In two kinds of power module, this support holds the rear of the circuit boards 12 mm above a film-covered steel floor and bears the push of a screwdriver on the busbar screws above; 960 are needed a year. Measured from the case's centre line and the line of the M3 board screws, those screws pass down at x = -180, -93, -6 and 81 into floor collars 4.5 mm across that rise 0.8 mm above the film; live 200 V terminal shanks, 6 mm across, reach 3 mm below the boards at x = -166, -79, 8 and 95, in rows 15 and 35 mm forward of the line, and at x = 158 and 184 in the forward row only. The case is 425 mm wide inside, a mains terminal's pins hang under one kind of board from 17 mm behind the line, and the air around is warmer than the hall's 40 °C.

The support touches boards at 200 V and stands on an earthed floor, so it has to insulate as well as carry. GPO-3, a glass-reinforced polyester laminate, resists tracking and keeps its stiffness when warm. A plain strip is sawn and drilled, with no tooling.

- **Size:** 417 x 50 x 12 mm. The length leaves 4 mm to each side of the case. The strip reaches from 44 mm in front of the screw line, past both rows of terminals, to 6 mm behind it, which keeps 11 mm clear of the mains terminal's pins.
- **Terminal holes:** ten of 8 mm leave 1 mm round each 6 mm shank. Without them the shanks would hold the boards 3 mm off the support. They go right through, as that is the simplest drilling.
- **Screw holes:** four of 5 mm slip over the 4.5 mm collars, so the strip lies flat and is located by them.
- **One pattern for both modules:** each uses the holes it needs, and the rest stay empty.

CAD program (FreeCAD, mm):

```python
"""Bar carrier."""

import FreeCAD as App
import Part
from FreeCAD import Vector

CASE_T = 1.5
COLLAR_CLEAR = 5
CASE_W = 428
CASE_IN = CASE_W - 2 * CASE_T
BEARER_L = CASE_IN - 8
BEARER_H = 12
CHANNEL_XS = tuple(-166 + 87 * k for k in range(4))
CARRIER_YS = (528, 578)
CARRIER_Y = 572
CARRIER_SCREW_X = -14
BAR_YS = (557, 537)
BAR_XS = (158, 184)
SHANK_CLEAR = 8


def holes(d, points):
    return [Part.makeCylinder(d / 2, BEARER_H, Vector(x, y, 0)) for x, y in points]


BAR_SCREWS = [(x, y) for x in CHANNEL_XS for y in BAR_YS]
TAB_SCREWS = [(x, BAR_YS[1]) for x in BAR_XS]
CARRIER_HOLES = [(x + CARRIER_SCREW_X, 0) for x in CHANNEL_XS]
CARRIER_WELLS = [(x, y - CARRIER_Y) for x, y in BAR_SCREWS + TAB_SCREWS]
CARRIER_EDGES = [y - CARRIER_Y for y in CARRIER_YS]

carrier = Part.makeBox(
    BEARER_L,
    CARRIER_EDGES[1] - CARRIER_EDGES[0],
    BEARER_H,
    Vector(-BEARER_L / 2, CARRIER_EDGES[0], 0),
)
carrier = carrier.cut(holes(COLLAR_CLEAR, CARRIER_HOLES) + holes(SHANK_CLEAR, CARRIER_WELLS))

result = carrier
Part.show(result)
```
